Each of the two drive motors on our maze robot needs a mount that holds it to the deck; that makes 800 mounts a year. Datum: the centre of the gearbox's front face, x outward along the shaft.

The gearbox is 16 mm across and 11.5 mm long, with a slightly slimmer motor behind it. Its face has a 5 mm bush standing 0.6 mm proud and two M2 threads, 2.5 mm deep, 11 mm apart on a horizontal line.

The deck's top is 9 mm below the shaft's axis. Two M3 screws come up through it at x = -4.5, 24 mm apart across the axis, and reach 5 mm above it.

The wheel starts at x = 4.5. The upper deck is 25 mm above the lower one, and sensors limit the width to 36 mm. The wheel puts 1.7 N on the shaft at x = 15.5. If it jams, the motor twists the mount with 0.15 N m. Used indoors.

A jammed wheel pulls on one of the two deck screws with only 0.15 N m / 24 mm = 6 N. A printed part is enough, and 800 a year doesn't justify a mould. I use PETG, printed standing on its end wall: the bore comes out round and the layers run round the motor.

The block is 32 mm wide, 19 mm high and 18.5 mm long. Its 16.2 mm bore gives the gearbox 0.1 mm a side and has a small lead-in at the rear, where the motor slides in. Under the bore 0.9 mm of plastic remains, which puts the axis at 9 mm.

The 2 mm end wall has a 5.2 mm hole for the bush and two 2.4 mm holes for M2 screws. It leaves 2.5 mm to the wheel for their heads.

Two 4 mm holes in the base, 7.5 mm deep, take heat-set M3 inserts. The inserts bear on the deck, so tightening does not bend the print. About 2 mm of wall stands on each side of them.

The part in CadQuery (millimetres):

```python
"""Motor cradle. The gearbox slides into its sleeve, and is screwed by its face to the end wall."""

import cadquery as cq

M2_LOOSE = 2.4
INSERT_D = 4
INSERT_HOLE_L = 7.5
DECK_T = 3
LOWER_Z = 4.5
LOWER_TOP = LOWER_Z + DECK_T
TYRE_D = 33
AXLE_Z = TYRE_D / 2
GEARBOX_D = 16
BUSH_D = 5
FACE_HOLE_PITCH = 11
CRADLE_L, CRADLE_W = 18.5, 32
CRADLE_H, CRADLE_R, CRADLE_WALL, CRADLE_PLAY, CRADLE_LEAD_IN = 19, 2, 2, 0.2, 0.4
CRADLE_SCREW_X, CRADLE_SCREW_PITCH = -4.5, 24

floor = LOWER_TOP - AXLE_Z
cradle = (
    cq.Workplane("XY", origin=(CRADLE_WALL - CRADLE_L, 0, floor))
    .box(CRADLE_L, CRADLE_W, CRADLE_H, centered=(False, True, False))
    .edges("|X and >Z")
    .fillet(CRADLE_R)
)
sleeve = cq.Workplane("YZ").circle((GEARBOX_D + CRADLE_PLAY) / 2).extrude(-CRADLE_L)
cradle = (
    cradle.cut(sleeve)
    .faces("<X")
    .edges(cq.selectors.RadiusNthSelector(-1))
    .chamfer(CRADLE_LEAD_IN)
)
# Pilot for the gearbox's bush, and its two screws
face_holes = (
    cq.Workplane("YZ")
    .circle((BUSH_D + CRADLE_PLAY) / 2)
    .rarray(FACE_HOLE_PITCH, 1, 2, 1)
    .circle(M2_LOOSE / 2)
    .extrude(CRADLE_WALL)
)
# Heat-set inserts, which bear on the deck
inserts = (
    cq.Workplane("XY", origin=(CRADLE_SCREW_X, 0, floor))
    .rarray(1, CRADLE_SCREW_PITCH, 1, 2)
    .circle(INSERT_D / 2)
    .extrude(INSERT_HOLE_L)
)

result = cradle.cut(face_holes).cut(inserts)
```
